This is the underside of a drone's right wing, from its root to the tip cap.

- Datum: the root's leading edge; distances are outboard, then aft. The panel is 1,465 mm long. Its chord shrinks from 400 to 272 mm, and its leading edge runs 60 mm aft.
- Below the chord plane it is 11 mm deep at the root and 18 mm at the tip. An upper skin meets it at that plane.
- Foam webs, at most 43 mm apart, support it from inside.
- It must clear, by 0.5 mm: two round collars, 16 mm across, at (350, 45) and (350, 290); a connector, 19.8 mm along the span by 72 mm, at (350, 207); a servo cover, 108 × 76 mm, at (950, 182).
- The aileron needs the space from 699 to 1,351 mm outboard, aft of 264 mm.
- Air load averages 1.1 kPa at 3.8 g.
- Full sun at 45 °C, and rain.
- 60 a year.

The skin is a long shallow tray without undercuts, which suits vacuum forming: one form makes all sixty a year. ASA stands sunlight, and white paint keeps it cooler.

It is 0.9 mm thick. Between foam webs at most 39 mm is free. Clamped at both edges, a strip there takes 0.0011 MPa × 39² / 12 = 0.14 N·mm per mm of width, about 1 MPa in the sheet. The wing's smoothness thus depends on the bond to the webs more than on thickness.

The form runs on past the chord plane, and the router trims the edge back to it, leaving a thin glue line against the upper skin. The same set-up cuts the openings: two 17 mm holes, a 20.8 × 73 mm slot, a 109 × 77 mm window and the aileron bay. The slot's and bay's corners have a 3.5 mm radius, so a cutter of up to 7 mm can make them.

CAD program (build123d, mm):

```python
"""Right lower skin, drawn in its place on the aircraft: the root's leading edge is at (-250, 15, 408), outboard is -x, aft is +y and up is +z."""

import functools
import math
from build123d import *

BOND = 0.2  # glue line against a shell
SKIRT = 9  # how far a shell's form runs on past its parting; half of it on a wing
RIM = 0.05  # glue line at a shell's trimmed edge, or under a flange
SEAM = 0.5  # gap round a hatch or cover
CHORD_Z = 408  # the wing's chord plane
ROOT_X = 250  # where the wings plug on
SKIN = 0.9
TIP_X = 1715  # where the skins end
WING_ROOT = (15, 400, 43, 11)  # leading edge, chord, height above and depth below the chord plane
WING_TIP = (75, 272, 20, 18)
TRAILING = 0.6  # half the thickness of a trailing edge
AILERON_X = (950, 1275, 1600)  # inner end, middle hinge, outer end
HINGE_Y = 288
COVE = 9  # the skins end so far ahead of a hinge
END_GAP = 1  # beside a control surface
SADDLE_T = 20
FRONT_SADDLE = (48, 123)
LOOM_Y = 222
CONNECTOR = (72, 19.8)
AILERON_LINK_X = 1200
BOOM_X = 600
HOIST_SHARE = 0.28
HOIST_HOLE = 11
BUSH_COLLAR = 16
BOOM_BOLTS_Y = (60, 305)
COVER = (108, 76, 2)
COVER_R = 5
COVER_Y = -91


def spline(points):
    return Edge.make_spline([Vector(p) for p in points], parameters=list(range(len(points))))


def closed(*runs):
    """A wire of splines through the runs of points, joined by straight lines."""
    runs = [[Vector(p) for p in run] for run in runs]
    edges = []
    for run, following in zip(runs, runs[1:] + runs[:1]):
        if len(run) > 1:
            edges.append(spline(run))
        if (run[-1] - following[0]).length > 1e-6:
            edges.append(Edge.make_line(run[-1], following[0]))
    return Wire(edges)


def foil_at(u, chord, height, side, inset=0.0):
    """A point (y, z) of the upper (1) or lower (-1) surface at the share u of the chord. The lower one is fullest further forward."""
    def point(u):
        v = u if side > 0 else u ** 0.8
        full = 10 * (0.2969 * math.sqrt(v) - 0.126 * v - 0.3516 * v ** 2 + 0.2843 * v ** 3 - 0.1036 * v ** 4)  # NACA four-digit thickness
        return Vector(u * chord, height * full + TRAILING * u)

    way = (point(u * 1.001) - point(u * 0.999)).normalized() if u else Vector(0, 1)
    p = point(u) + Vector(way.Y, -way.X) * inset
    return p.X, side * p.Y


def foil_run(x, lead, chord, height, side, inset=0.0, upto=1.0, z=CHORD_Z):
    """One surface of a section at x, from the leading edge aft."""
    shares = [upto * (1 - math.cos(math.pi / 2 * k / 20)) for k in range(21)]
    return [Vector(x, lead + a, z + b) for a, b in (foil_at(u, chord, height, side, inset) for u in shares)]


def skirted(run, side, z):
    """The section of a formed half skin: it runs on past the parting plane z at both edges."""
    nose, tail = run[0] - Vector(0, 0, 0.3 * side), run[-1]
    low = z - side * SKIRT / 2
    return closed([nose, *run[1:-1], tail], [(tail.X, tail.Y + 0.4, low)], [(nose.X, nose.Y - 0.4, low)])


def wing_row(x):
    share = (x - ROOT_X) / (TIP_X - ROOT_X)
    return (x, *(a + (b - a) * share for a, b in zip(WING_ROOT, WING_TIP)))


def wing_z(x, y, side):
    """Height of the wing's outer surface."""
    _, lead, chord, above, below = wing_row(x)
    return CHORD_Z + foil_at((y - lead) / chord, chord, above if side > 0 else below, side)[1]


@functools.cache
def wing_form(side, inset, past):
    """The left wing's upper or lower half, as a solid; the inside runs on past the trailing edge."""
    rows = [wing_row(ROOT_X - past), wing_row(TIP_X + past)]
    return Solid.make_loft([skirted(foil_run(*r[:3], r[3] if side > 0 else r[4], side, inset, 1.02 if inset else 1), side, CHORD_Z) for r in rows], ruled=True)


def skin_openings(side):
    """What the router cuts from the left wing's upper (1) or lower (-1) skin."""
    with BuildSketch() as openings:
        with Locations((AILERON_X[1], HINGE_Y - COVE)):
            RectangleRounded(AILERON_X[2] - AILERON_X[0] + 2 * END_GAP, 120, 3.5, align=(Align.CENTER, Align.MIN))
        if side < 0:
            with Locations((AILERON_LINK_X, HINGE_Y)):
                add(cover_outline(SEAM))
            with Locations((BOOM_X, LOOM_Y)):
                RectangleRounded(CONNECTOR[1] + 2 * SEAM, CONNECTOR[0] + 2 * SEAM, 3.5)
            with Locations(*[(BOOM_X, y) for y in BOOM_BOLTS_Y]):
                Circle(BUSH_COLLAR / 2 + SEAM)
        else:
            with Locations((BOOM_X, hoist_seat().offset(SKIN).origin.Y)):
                Circle(HOIST_HOLE / 2)
    return openings.sketch


@functools.cache
def wing_skin(side):
    with BuildPart() as skin:
        add(wing_form(side, 0, -BOND))
        split(bisect_by=Plane.XY.offset(CHORD_Z + side * RIM), keep=Keep.TOP if side > 0 else Keep.BOTTOM)
        add(wing_form(side, SKIN, 5), mode=Mode.SUBTRACT)
        extrude(Plane.XY.offset(CHORD_Z) * skin_openings(side), amount=60, both=True, mode=Mode.SUBTRACT)
    return skin.part


SADDLE_CLEAR = SKIN + 0.6


def saddle_top(span):
    """Three points of the arc under the upper skin, from back to front."""
    return [(y, wing_z(BOOM_X + SADDLE_T / 2, y, 1) - SADDLE_CLEAR - sag) for y, sag in ((span[1], 0), (sum(span) / 2, 0.5), (span[0], 0))]


def hoist_seat():
    """On top of the block inside the wing that it is hoisted by; only the upper skin has a hole there."""
    arc = Edge.make_three_point_arc(*[(0, y, z) for y, z in saddle_top(FRONT_SADDLE)[::-1]])
    return Plane(arc @ HOIST_SHARE, x_dir=(1, 0, 0), z_dir=Vector(1, 0, 0).cross(arc % HOIST_SHARE))


def cover_outline(grow=0.0):
    with BuildSketch() as outline:
        with Locations((0, COVER_Y)):
            RectangleRounded(COVER[0] + 2 * grow, COVER[1] + 2 * grow, COVER_R + grow)
    return outline.sketch


left = wing_skin(-1)

with BuildPart() as right:
    add(left.mirror(Plane.YZ))

result = right.part
```
